- Job: the rear half of the floor of a ceiling-hung air conditioner. It carries the condensate pan.
- Datum: middle of the cabinet's rear bottom edge; x lengthwise, y forwards, z up.
- End walls: outer faces at x ±767.5, with screw pilots at y 68 and 300, z 11.
- Rear wall: outer face at y 1, with pilots at x ±748.5, 702 and −630, z 11. A filter frame above it starts at z 25.5.
- The pan is laid in from above before the tray goes up. Its 22 mm drain stubs leave through both ends at y 90, z 18.
- The front floor panel meets this one at y 367. It must hang here by a hook with its underside at z 25, which reaches back to y 358 and drops to z 21 there.
- Load: pan of about 5 kg, half of the front floor panel's 5.5 kg on the hook, and up to 14 litres of water if the drain blocks.
- Cold inside, damp outside. 3,000 a year.

With a blocked drain the tray holds about 19 kg of pan and water. Its own 5 kg and the front panel's 3 kg make that 27 kg, or 265 N. Eight ST4.2 screws through the rims share that. The load's centre lies near y 197, so the two screws at y 300 take the most, about 80 N each. The material is 1 mm galvanised steel, turret punched, folded and powder coated.

The rims are 25 mm high, which stays 0.5 mm under the filter frame and makes the long floor a shallow channel. The outside is 1,537 mm long, so the end rims lap the end walls.

Along the front, the flange rises to z 25 and turns back 8 mm. That ledge holds the front panel's hook and leaves 1 mm to the hook's drop. The flange stops 12 mm short of each end.

The drain stubs can't be threaded through closed holes when the pan comes from above. Each end rim therefore has a 23 mm wide notch, open at the top, with 0.5 mm of play on each side of the stub.

CAD program (CadQuery, mm):

```python
"""Rear tray."""

import cadquery as cq

LENGTH = 1537
T, RIM = 1, 25  # sheet (its inner bend radius is the same), height of the rims
KNEE = 2 * T
END = LENGTH / 2
SEAM, LIP = 367, 12
HOOK_W = 8
CLEAR = 4.8
FRAME_L = 1313
FRAME_X = 36
DRAIN_D = 22
DRAIN_Y = 90
DRAIN_Z = 18
SIDES = (1, -1)

FRAME_SCREW_X = [FRAME_X + s * (FRAME_L / 2 + 9.5) for s in SIDES]
LOW_Z = 11
CORNER_X = [*FRAME_SCREW_X, END - 20, 20 - END]

# Floor with the two end walls
ends = (
    cq.Workplane("XZ", origin=(0, KNEE, 0))
    .moveTo(-END, RIM)
    .lineTo(-END, KNEE)
    .tangentArcPoint((KNEE - END, 0), relative=False)
    .lineTo(END - KNEE, 0)
    .tangentArcPoint((END, KNEE), relative=False)
    .lineTo(END, RIM)
    .lineTo(END - T, RIM)
    .lineTo(END - T, KNEE)
    .tangentArcPoint((END - KNEE, T), relative=False)
    .lineTo(KNEE - END, T)
    .tangentArcPoint((T - END, KNEE), relative=False)
    .lineTo(T - END, RIM)
    .close()
    .extrude(-(SEAM - 2 * KNEE))
)

# Floor with the rear wall and the hooked front wall
walls = (
    cq.Workplane("YZ")
    .moveTo(0, RIM)
    .lineTo(0, KNEE)
    .tangentArcPoint((KNEE, 0), relative=False)
    .lineTo(SEAM - KNEE, 0)
    .tangentArcPoint((SEAM, KNEE), relative=False)
    .lineTo(SEAM, RIM - KNEE)
    .tangentArcPoint((SEAM - KNEE, RIM), relative=False)
    .lineTo(SEAM - HOOK_W, RIM)
    .lineTo(SEAM - HOOK_W, RIM - T)
    .lineTo(SEAM - KNEE, RIM - T)
    .tangentArcPoint((SEAM - T, RIM - KNEE), relative=False)
    .lineTo(SEAM - T, KNEE)
    .tangentArcPoint((SEAM - KNEE, T), relative=False)
    .lineTo(KNEE, T)
    .tangentArcPoint((T, KNEE), relative=False)
    .lineTo(T, RIM)
    .close()
    .extrude(END - KNEE, both=True)
)

# Front wall and its hook stop short of the end walls
wall_ends = (
    cq.Workplane("XY")
    .pushPoints([(s * (END - LIP / 2), SEAM - KNEE / 2) for s in SIDES])
    .rect(LIP, KNEE)
    .extrude(RIM)
)
hook_ends = (
    cq.Workplane("XY", origin=(0, 0, RIM - KNEE))
    .pushPoints([(s * (END - (LIP + KNEE) / 2), SEAM - HOOK_W / 2) for s in SIDES])
    .rect(LIP - KNEE, HOOK_W)
    .extrude(KNEE)
)

# A round-ended notch in each end wall, open upward
notches = (
    cq.Workplane("YZ")
    .center(DRAIN_Y, DRAIN_Z + 20)
    .slot2D(40 + DRAIN_D + 1, DRAIN_D + 1, 90)
    .extrude(LENGTH, both=True)
)

# Screw holes
rear_holes = (
    cq.Workplane("XZ")
    .pushPoints([(x, LOW_Z) for x in CORNER_X])
    .circle(CLEAR / 2)
    .extrude(-6)
)
end_holes = (
    cq.Workplane("YZ")
    .pushPoints([(y, LOW_Z) for y in (68, 300)])
    .circle(CLEAR / 2)
    .extrude(LENGTH, both=True)
)

result = (
    ends.union(walls)
    .cut(wall_ends)
    .cut(hook_ends)
    .cut(notches)
    .cut(rear_holes)
    .cut(end_holes)
)
```
